Driven by a 52-tooth pinion of module 2 and 20° pressure angle on an axis 150 mm away, this wheel turns the hollow shaft that bends a robot's wrist. It sits on a 40 mm shaft seat with an 8 × 7 × 20 mm key, between a circlip at 0 and the inner ring of a 6009 ball bearing at 24 mm; the pinion's 16 mm of teeth start at 0. From 24 mm on, round the bearing, lies another wheel that turns at its own speed. The pinion brings 28.7 N m at peak and up to 3,630 rpm. With the shaft, the wheel must pass a 206 mm bore. It runs in grease; 1,000 a year.

Two lengths are set by the neighbours: 16 mm for the teeth and 24 mm between circlip and bearing. The 8 mm difference becomes a hub, which keeps the toothed disc clear of the wheel beside it. The hub is 54 mm across, so it presses on the bearing's inner ring alone.

Centre distance gives 2 × 150 / 2 − 52 = 98 teeth. Stub tips of 0.8 modules make the wheel 199.2 mm across, which passes the 206 mm bore with 3.4 mm all round.

The key carries 28.7 × 98 / 52 = 54 N m, or 2,700 N. On 12 mm of straight key, 3 mm deep, that is 75 MPa.

At 20 m/s the flanks must be accurate after hardening. The blank is turned from 16MnCr5 bar, hobbed, case-hardened, and ground in the bore and on the flanks. The disc stays solid.

The part in build123d (millimetres):

```python
"""Bend wheel."""

import math
from collections import namedtuple
from build123d import *

Z = Vector(0, 0, 1)
UP = (Align.CENTER, Align.CENTER, Align.MIN)
Key = namedtuple("Key", "width height in_shaft in_hub")
KEY = {19: Key(6, 6, 3.5, 2.8), 35: Key(10, 8, 5, 3.3), 40: Key(8, 7, 4, 3.3)}  # DIN 6885
LEAD = 0.5
Gear = namedtuple("Gear", "module teeth width length hub bore")  # teeth from z = 0, hub on to `length`
BEND_WHEEL = Gear(2, 98, 16, 24, 54, 40)
PRESSURE_ANGLE = 20
ADDENDUM = 0.8  # modules; stub teeth, whose tips clear the step that grinding leaves at the foot of the mating flank
BACKLASH = 0.1


def polar(radius, angle, centre=(0, 0)):
    return centre[0] + radius * math.cos(math.radians(angle)), centre[1] + radius * math.sin(math.radians(angle))


def outline(points):
    """A face through (x, y) or (x, y, corner radius)."""
    if sum(a[0] * b[1] - b[0] * a[1] for a, b in zip(points, points[1:] + points[:1])) < 0:
        points = points[::-1]
    with BuildSketch() as sketch:
        Polygon(*[p[:2] for p in points], align=None)
        for x, y, radius in (p for p in points if len(p) > 2):
            fillet(sketch.vertices().sort_by_distance((x, y, 0))[0], radius)
    return sketch.face()


def turned(profile, at=Plane.XY):
    """The solid of a (radius, z) or (radius, z, corner radius) profile about the plane's normal."""
    return at.location * Solid.revolve(Plane.XZ * outline(list(profile)), 360, Axis.Z)


def stepped(*steps, lead=LEAD):
    """(radius, z) along rising z through (diameter, from, to), its two ends chamfered; a negative lead suits a bore."""
    line = [p for d, z0, z1 in steps for p in ((d / 2, z0), (d / 2, z1))]
    (r0, z0), (r1, z1) = line[0], line[-1]
    return [(r0 - lead, z0), (r0, z0 + abs(lead)), *line[1:-1], (r1, z1 - abs(lead)), (r1 - lead, z1)] if lead else line


class Round(namedtuple("Round", "outside inside grooves", defaults=((), ()))):
    """A turned piece: its outside and its bore as (radius, z), and circlip grooves as (seat, groove diameter, from, to)."""

    def section(self):
        inside = self.inside or [(0, self.outside[0][1]), (0, self.outside[-1][1])]
        with BuildSketch() as half:
            add(outline([*self.outside, *inside[::-1]]))
            for seat, groove, z0, z1 in self.grooves:
                with Locations((seat / 2, (z0 + z1) / 2)):
                    Rectangle(abs(seat - groove), z1 - z0, mode=Mode.SUBTRACT)
        return Plane.XZ * half.face()


def cuts(features):
    return [solid for feature in features.values() for solid in feature.solids()]


def keyway(d, length):
    """The room for a key in a hub, toward +X."""
    key = KEY[d]
    return Solid.make_box(d / 2 + key.in_hub, key.width, length + 2, Plane((0, -key.width / 2, -1)))


def half_tooth(module, teeth, radius, backlash=BACKLASH):
    """Half the angle that an involute tooth takes at this radius."""
    pitch = module * teeth / 2
    involute = lambda r: math.tan(a := math.acos(min(pitch * math.cos(math.radians(PRESSURE_ANGLE)) / r, 1))) - a
    return math.degrees((math.pi * module - backlash) / 4 / pitch + involute(pitch) - involute(radius))


def toothed(gear):
    """A spur gear's outline, with a tooth on +X."""
    pitch = gear.module * gear.teeth / 2
    radii = (pitch - 1.25 * gear.module, pitch, pitch + ADDENDUM * gear.module)
    flank = lambda k, way: [polar(r, k * 360 / gear.teeth + way * half_tooth(gear.module, gear.teeth, r)) for r in radii]
    edges = []
    for k in range(gear.teeth):
        rise, fall = flank(k, -1), flank(k, 1)[::-1]
        edges += [Edge.make_three_point_arc(*rise), Edge.make_line(rise[-1], fall[0]), Edge.make_three_point_arc(*fall), Edge.make_line(fall[-1], flank(k + 1, -1)[0])]
    return Face(Wire(edges))


def bored(*steps):
    return stepped(*steps, lead=-LEAD)


def gear_blank(gear, *inside):
    hub = [(gear.hub, gear.width, gear.length)] if gear.hub else []
    return Round(stepped((gear.module * (gear.teeth + 2 * ADDENDUM), 0, gear.width), *hub, lead=0), bored(*inside or [(gear.bore, 0, gear.length)]))


gear = BEND_WHEEL
blank = None
features = None

with BuildPart() as piece:
    extrude(toothed(gear), gear.width, dir=Z)
    if gear.hub:
        Cylinder(gear.hub / 2, gear.length, align=UP)
    add(turned([(0, 0), *(blank or gear_blank(gear)).inside, (0, gear.length)]), mode=Mode.SUBTRACT)
    if not blank:
        add(keyway(gear.bore, gear.length), mode=Mode.SUBTRACT)
    if features:
        add(cuts(features), mode=Mode.SUBTRACT)

result = piece.part
```
